The fuselage of a cargo drone is an aluminium tube, 80 mm outside with a 1 mm wall and 1,634 mm long. It needs far more stiffness in vertical bending, because the rotors shake it at 20.2 Hz while 25 kg hangs about 254 mm each side of its middle. Design the stiffener that goes inside, one at the crown and one at the keel, 120 a year. Measured from mid-length, end sleeves fill the bore beyond 799 mm, and at 512 mm two screws come through the wall 22° either side of the keel. A cable bush 13.4 mm across comes in through the crown at the middle, down to 35 mm from the tube's axis. The tube can reach 70 °C in the sun, and added mass should stay near 1 kg for the pair.

Steel is three times as stiff as aluminium, and at the crown and keel it works at the greatest distance from the axis. A strip 26 mm wide and 2 mm thick at a radius of 37.5 mm gives, as a pair, 2 × 52 × 37.5² × 210,000 = 3.1 × 10¹⁰ N mm², over twice the tube's own 1.3 × 10¹⁰. The pair weighs 0.95 kg.

I cut it from S355 by laser, press it to its curve in a press brake with a radius tool, and zinc-plate it. The outer radius is 38.5 mm, which leaves 0.5 mm for an elastic adhesive. Between 20 and 70 °C the aluminium outgrows the steel by up to 0.39 mm at each tip if both are free. The soft line stretches the steel along with the tube, and only the ends slip, by about 11 × 10⁻⁶ × 50 × √(210,000 × 2 × 0.5 / 35) = 0.04 mm. At a shear modulus of 35 MPa that puts 3 MPa on the line, which a structural polyurethane bears.

The strip is 1,400 mm long. Over the last 320 mm it tapers to 5 mm, so load enters gradually and the keel screws pass beside it. At the middle it widens to 36 mm round a 15 mm hole for the bush. Both strips have the hole, so they are one part.

The model, in CadQuery:

```python
"""Spine stiffener.  Its long tapers lead the load in through the bond."""

import math
import cadquery as cq

MAST_Y = 1050
SPINE_D, SPINE_WALL = 80, 1
STIFFENER_T, STIFFENER_ROWS = 2, [(15, 18), (60, 13), (380, 13), (700, 2.5)]
STIFFENER_BOND = 0.5  # elastic structural polyurethane, 35 MPa in shear modulus, held to this thickness by glass beads
SPINE_R = SPINE_D / 2
ANTENNA_WAY = 14


def polar(r, angle, origin=(0, 0)):
    return origin[0] + r * math.cos(math.radians(angle)), origin[1] + r * math.sin(math.radians(angle))


def both_sides(points):
    """The closed outline whose right half is given."""
    return [*points, *[(-x, y) for x, y in reversed(points) if x]]


STIFFENER_R = SPINE_R - SPINE_WALL - STIFFENER_BOND
STIFFENER_EDGE = [(-y, half) for y, half in STIFFENER_ROWS[::-1]] + STIFFENER_ROWS
outer = STIFFENER_R
thick = STIFFENER_T

sections = []
for y, half in STIFFENER_EDGE:
    spread = math.degrees(half / (STIFFENER_R - STIFFENER_T / 2))
    points = both_sides([polar(STIFFENER_R - STIFFENER_T - 2, 90 - spread), polar(SPINE_R + 8, 90 - spread)])
    sections.append(cq.Workplane("XZ").workplane(offset=y).polyline(points).close().val())

layer = (
    cq.Workplane(obj=cq.Solid.makeLoft(sections, True))
    .intersect(cq.Workplane("XZ").circle(outer).extrude(MAST_Y, both=True))
    .cut(cq.Workplane("XZ").circle(outer - thick).extrude(MAST_Y, both=True))
    .cut(cq.Workplane("XY").circle((ANTENNA_WAY + 1) / 2).extrude(SPINE_R))
)

result = layer
```
